At the end of the arm we need the face that customers bolt their tools to: ISO 9409-1-50-4-M6. That means 63 mm outside, a 31.5 mm recess, four M6 threads on a 50 mm circle and a 6 mm dowel hole on the same circle, midway between two threads.

It is driven by the last joint, whose front face is our zero. That face has a 49 mm spigot 1.5 mm high, eight M3 threads on a 42 mm circle (30, 60, 120, 150° and opposite) and a 2.5 mm dowel at 15°. The threads go through a web 5 mm thick, and 0.5 mm behind it is a bearing that no screw may touch. Around the spigot, from 1.5 mm behind zero, stands a fixed 53 mm housing. Inside it a rubber dust ring seals the joint's turning flange. Keep the tool face within 35 mm of zero, because length costs wrist torque. Tools weigh up to 6 kg, and the wrist can push with 28 N m. Public rooms, crumbs included. 200 a year.

Nearly everything here is round, so it is turned from 6061-T6 and drilled from both faces. The tool face lies 30.5 mm from the joint.

The M3 heads are sunk 10 mm into that face, out of the tool's way. That leaves 20.5 mm under them, so an M3 x 25 screw enters the web by 4.5 mm and stops 1 mm short of the bearing. Eight screws at about 3.5 kN hold 8 x 3,500 x 0.15 x 0.021 = 88 N m by friction, three times the wrist's 28.

The head pockets are 6.5 mm wide and leave 2 mm of wall to the 31.5 mm recess. The thinnest wall is the 0.95 mm between the 6 mm dowel hole and the pocket on either side of it. That will do for a pin that only locates the tool, while the M6 screws take the torque. The M6 threads are 12 mm deep, two diameters.

A skirt reaches back to 5 mm behind zero and so covers 3.5 mm of the fixed housing, with 0.4 mm of air all round. It keeps coarser crumbs out of the gap between turning and fixed parts. When the tool points down the skirt opens upward, and crumbs finer than 0.4 mm do fall in; the joint's dust ring has to stop those. A 28 mm bore runs through the middle. Six shallow 3 mm holes round the side take a pin spanner.

The model, in build123d:

```python
"""Tool flange."""

import math
from collections import namedtuple
from dataclasses import dataclass
from build123d import *

RECESS = 1
MOUNT_ANGLES = (30, 60, 120, 150, 210, 240, 300, 330)  # of the joint's M3 threads
DOWEL_ANGLE = 15
BOSS_SEAT, HUB_SPIGOT = 2.5, 1.7  # flexspline and output flange enter the output bearing's inner ring so far
WEB_GAP = 0.5  # from the output flange's web back to that inner ring, and as much again to the outer ring
RATIO, EFFICIENCY = 100, 0.8  # of the strain wave gears
LEAD = 0.3  # lead-in chamfer
CAP_TAB = 3
SEVEN = range(-45, 270, 45)
WALL_T = 5
SEAL_W = 3
SHIELD_T = 3
SHAFT_Z, MAGNET_T, MAGNET_GAP, READER_T, DRIVE_T = -4.5, 1.2, 1.3, 1, 1.6
READER_Z = SHAFT_Z - MAGNET_T - MAGNET_GAP - READER_T
SOLENOID_H = 11
SOLENOID_AXIS = 6.3
SOLENOID_Z, SOLENOID_ROOM = -17.6, (0.6, 0.8)  # its front; room over it and beside it in covers and brackets
LEDGE_GAP = 1.75
Ball = namedtuple("Ball", "number bore outside")
BALLS = {ball[0]: Ball(*ball) for ball in ((6701, 12, 18), (6702, 15, 21), (6703, 17, 23), (6704, 20, 27), (6705, 25, 32), (6706, 30, 37))}


@dataclass(eq=False)
class Size:
    """One size of servo module. The tool flange uses only d, mount and dowel; the other figures, and the constants they need, describe other parts of the arm."""

    name: str
    d: float
    length: float
    bore: float
    socket: float  # from a bracket's centre to its floor
    collar: float  # length of the flared collar that carries a tube
    ribs: tuple  # count, pitch, width and depth of the cooling grooves
    band_z: float
    band: float  # the circular spline's rim, which shows between the housings
    seam: float  # between gear housing and bearing housing
    spline_w: float
    cup_d: float
    cup_l: float  # of the standard cup set, from the circular spline's rear to the flexspline's front
    wall: float  # between the winding and the gear
    floor: float  # under a floor screw's head
    mount: tuple  # thread and radius at both ends
    dowel: tuple  # diameter, length
    web: float  # of the output flange
    cord: float  # of the dust ring
    roller: tuple  # crossed roller bearing with bolted rings: recess, pitch circle, width, static tilting N m
    balls: tuple  # at the motor shaft's front and rear, and inside it for the cable tube
    motor: tuple  # outside, length, end winding, stator bore, rotor bore
    shaft_bore: float
    tie: tuple  # thread, radius, count, length, depth in the motor housing
    flex: tuple  # thread, radius, length, boss and tube head thickness
    hub: tuple  # the output flange's twelve screws: thread, radius, length, depth in the bearing
    cover: tuple  # thread, radius, depth in the motor housing, angles, thickness of the mounting ring
    clutch: tuple  # bore, outside, and the wave spring's strip, free height and newtons
    brake_r: float  # of the pin and its solenoid
    encoder: tuple  # reading chip, the ring's outside, its master and nonius tracks
    bridge: tuple  # radius of the motor's terminals, from there to each row of transistors, width of the ledge and of its slot
    standoff: float  # between the boards
    guide_l: float
    guide_rib: float
    post_r: float
    lead_r: float
    plug_r: float
    board_d: float
    bus: tuple  # pins a row in the sockets in and out, bore of the bushes that grip what goes out
    rating: tuple  # the gear's mean and peak N m, degrees a second, the motor's rated N m and A
    grams: tuple  # stator, rotor, circular spline, flexspline, wave generator, crossed roller bearing, friction shim

    def __post_init__(self):
        self.r = self.d / 2
        self.pilot_r = self.r - 2  # spigot at both ends
        self.lip_r = self.r - 1.5  # the housings centre on this
        self.room_r = self.motor[0] / 2 + 0.5  # rear bore of the motor housing
        self.opening_r = self.mount[1] - self.mount[0] / 2 - 1.5
        self.web_z = self.length - self.web
        self.face_z = self.web_z - WEB_GAP  # the front of the output bearing
        self.roller_z = self.face_z - self.roller[2]
        self.shim_z = self.roller_z + BOSS_SEAT
        self.spline_z = self.shim_z - self.cup_l
        self.rim_z = self.band_z + self.band + 2  # the front of the circular spline's rim
        self.seal_z = self.spline_z + self.spline_w - SEAL_W
        self.ball_z = self.spline_z - WALL_T
        self.wall_z = self.spline_z - self.wall
        self.stator_z = self.wall_z - 0.5 - self.motor[1]
        self.iron = (self.stator_z + self.motor[2], self.stator_z + self.motor[1] - self.motor[2])
        self.shield_z = self.stator_z - 0.5 - SHIELD_T
        self.drive_z = self.shield_z + READER_Z - self.standoff - DRIVE_T
        self.lug_z = self.drive_z + DRIVE_T
        self.ledge_z = self.lug_z + LEDGE_GAP
        self.front_ball, self.rear_ball, self.tube_ball = (BALLS[number] for number in self.balls)
        self.seat_r = self.front_ball.bore / 2 - 0.5  # of the wave generator
        self.barrel_r, self.clutch_r = self.clutch[0] / 2, self.clutch[1] / 2
        self.tube_r = self.bore / 2 + 1
        self.header_r = self.board_d / 2 - 2.8
        self.boss_r, self.race_r = self.roller[0] / 2, self.roller[1] / 2
        self.tie_z = self.spline_z - self.tie[4] + self.tie[3]  # under the tie screws' heads, which are sunk in the output bearing
        self.boss_z = self.shim_z - self.flex[3]
        self.flex_z = self.face_z - HUB_SPIGOT - 0.3 - self.flex[0]  # under the flexspline screws' heads
        self.hub_z = self.face_z - self.hub[3] + self.hub[2]  # under the heads of the flange's screws
        self.motor_thread, self.tube_thread = self.tube_ball.outside + 1, self.bore + 1.5  # of the encoders' rings
        self.solenoid_z = self.shield_z + SOLENOID_Z
        self.notch_r = self.brake_r - SOLENOID_AXIS + SOLENOID_H + SOLENOID_ROOM[0]
        self.tab_r = max(self.mount[1], self.notch_r + CAP_TAB / 2 + 0.6)  # the cap's tab stays outside the solenoid
        self.way_d = self.bore + 5  # the cable way in a bracket's floor
        self.rated = min(self.rating[0], round(self.rating[3] * RATIO * EFFICIENCY))  # what motor and gear give without end
        self.cap_screw_z = 6 - self.r
        self.cap_seat_y = 10 - self.r


SMALL = Size("Small", d=53, length=88, bore=9, socket=33, collar=0, ribs=(15, 2, 0.9, 0.6), band_z=57.5, band=2, seam=72, spline_w=6, cup_d=35.6, cup_l=23.5, wall=2,
             floor=3.5, mount=(3, 21), dowel=(2.5, 6), web=5, cord=1, roller=(21, 35, 9, 100), balls=(6702, 6703, 6701), motor=(41, 21.5, 4.5, 25.6, 16.5), shaft_bore=11.8,
             tie=(2.5, 22.4, 8, 35, 8), flex=(2.5, 7.9, 10, 4.5, 3.5), hub=(2.5, 12.6, 10, 7.2), cover=(2.5, 23.25, 5, SEVEN, 8),
             clutch=(22, 28, 0.3, 1.4, 44), brake_r=16.8, encoder=("iC-MU", 29, 26.08, 18.88), bridge=(11.7, 3.5, 0, 0), standoff=6, guide_l=15, guide_rib=4.6,
             post_r=18.1, lead_r=18, plug_r=11.2, board_d=39.8, bus=(3, 2, 1.9), rating=(11, 28, 330, 0.2, 2.2), grams=(69, 26, 58, 18, 24, 98, 0.12))
TOOL_D, TOOL_L, TOOL_SKIRT = 63, 30.5, 5
TOOL_GRIP = 20.5  # under its screws' heads; their tips stay 1 off the bearing behind the output flange
TOOL_HOLES = (range(15, 360, 60), 5, 3, 2)  # angles, height, diameter and depth of the spanner holes round it
ISO_R, ISO_RECESS, ISO_DOWEL, ISO_TURN = 25, 31.5, 6, 45
PITCH = {2: 0.4, 2.5: 0.45, 3: 0.5, 4: 0.7, 5: 0.8, 6: 1, 8: 1.25}
CLEAR = {2: 2.2, 2.5: 2.7, 3: 3.4, 4: 4.5, 5: 5.5, 6: 6.6, 8: 9}
COUNTERBORE = {2.5: 5.5, 3: 6.5, 5: 10}  # DIN 974-1
HEAD = {2: 3.8, 2.5: 4.5, 3: 5.5, 4: 7, 5: 8.5, 6: 10}  # ISO 4762
FLIP = Rot(180, 0, 0)
Round = namedtuple("Round", "radius")
Holes = namedtuple("Holes", "kind places d depth through", defaults=(False,))  # a place's z points out of the metal


def polar(r, angle, z=0):
    return Vector(r * math.cos(math.radians(angle)), r * math.sin(math.radians(angle)), z)


def circle_of(r, angles, z=0, frame=Location()):
    """Places on a circle; angles is a list of them or a count."""
    angles = [360 * k / angles for k in range(angles)] if isinstance(angles, int) else angles
    return [frame * Pos(polar(r, a, z)) for a in angles]


def flipped(places):
    return [p * FLIP for p in places]


def strokes(corners):
    """Lines and arcs (start, middle or None, end) round corners (u, v), (u, v, chamfer) or (u, v, Round(radius))."""
    eased = []
    for k, corner in enumerate(corners):
        here = Vector(*corner[:2])
        back, on = ((Vector(*c[:2]) - here).normalized() for c in (corners[k - 1], corners[(k + 1) % len(corners)]))
        ease, middle = corner[2] if len(corner) > 2 else 0, None
        if isinstance(ease, Round):
            half = math.acos(back.dot(on)) / 2
            middle = here + (back + on).normalized() * ease.radius * (1 / math.sin(half) - 1)
            ease = ease.radius / math.tan(half)
        eased.append((here + back * ease, middle, here + on * ease))
    chain = [s for k, e in enumerate(eased) for s in (e, (e[2], None, eased[(k + 1) % len(eased)][0]))]
    return [tuple(None if p is None else (p.X, p.Y) for p in s) for s in chain if (s[0] - s[2]).length > 1e-6]


def sketch(corners, plane=Plane.XZ):
    with BuildSketch(plane) as face:
        with BuildLine():
            for start, middle, end in strokes(corners):
                ThreePointArc(start, middle, end) if middle else Line(start, end)
        make_face()
    return face.sketch


def core_depth(hole):
    """How deep the drill goes ahead of a tap or a reamer."""
    return hole.depth + (2 * PITCH[hole.d] if hole.kind == "tap" else 0.6)


def core_size(hole):
    return round(hole.d - (PITCH[hole.d] if hole.kind == "tap" else 0.2), 2 if hole.kind == "tap" else 1)


def drill(holes):
    """Cuts drilled, flat-bottomed, tapped and reamed holes in the part that is being built."""
    for hole in holes:
        r = hole.d / 2
        section = [(0, 0), (r, 0), (r, -hole.depth)]
        if not hole.through and hole.kind in ("tap", "ream"):
            r = core_size(hole) / 2
            section += [(r, -hole.depth), (r, -core_depth(hole))]
        section.append((0, section[-1][1] - (0 if hole.through or hole.kind == "flat" else 0.6 * r)))
        with BuildPart(mode=Mode.PRIVATE) as cutter:
            revolve(sketch(section), Axis.Z)
        with Locations(*hole.places):
            add(cutter.part, mode=Mode.SUBTRACT)


def screw_holes(places, m, sunk, grip, wide=None, shanks=CLEAR):
    """Counterbores and clearance holes for cap screws. wide: the room round the head, where it is not the standard's."""
    return [Holes("flat", places, HEAD[m] + wide if wide else COUNTERBORE[m], sunk), Holes("drill", [p * Pos(0, 0, -sunk) for p in places], shanks[m], grip, True)]


def dowel_socket(s, face):
    return Holes("flat", flipped(circle_of(s.mount[1], [DOWEL_ANGLE], frame=face)), s.dowel[0] + 0.1, s.dowel[1] / 2 + 0.5)


def tool_flange_section():
    r, skirt, bore = TOOL_D / 2, SMALL.r + 0.4, 14
    return [(bore, 0, 0.5), (SMALL.pilot_r, 0), (SMALL.pilot_r, -RECESS, LEAD), (skirt, -RECESS), (skirt, -TOOL_SKIRT, LEAD), (r, -TOOL_SKIRT, 2), (r, TOOL_L, 0.5),
            (ISO_RECESS / 2, TOOL_L, 0.5), (ISO_RECESS / 2, TOOL_L - 6), (bore, TOOL_L - 6)]


def tool_flange_holes():
    return [*screw_holes(circle_of(SMALL.mount[1], MOUNT_ANGLES, TOOL_L), 3, TOOL_L - TOOL_GRIP, TOOL_GRIP), dowel_socket(SMALL, Location()),
            Holes("tap", circle_of(ISO_R, 4, TOOL_L), 6, 12), Holes("ream", circle_of(ISO_R, [ISO_TURN], TOOL_L), ISO_DOWEL, 6)]


def spanner_holes():
    angles, z, *size = TOOL_HOLES
    return Holes("drill", [Rot(0, 0, angle) * Pos(TOOL_D / 2, 0, z) * Rot(0, 90, 0) for angle in angles], *size)


section = tool_flange_section()
holes = [*tool_flange_holes(), spanner_holes()]

with BuildPart() as piece:
    revolve(sketch(section), Axis.Z)
    drill(holes)

result = piece.part
```
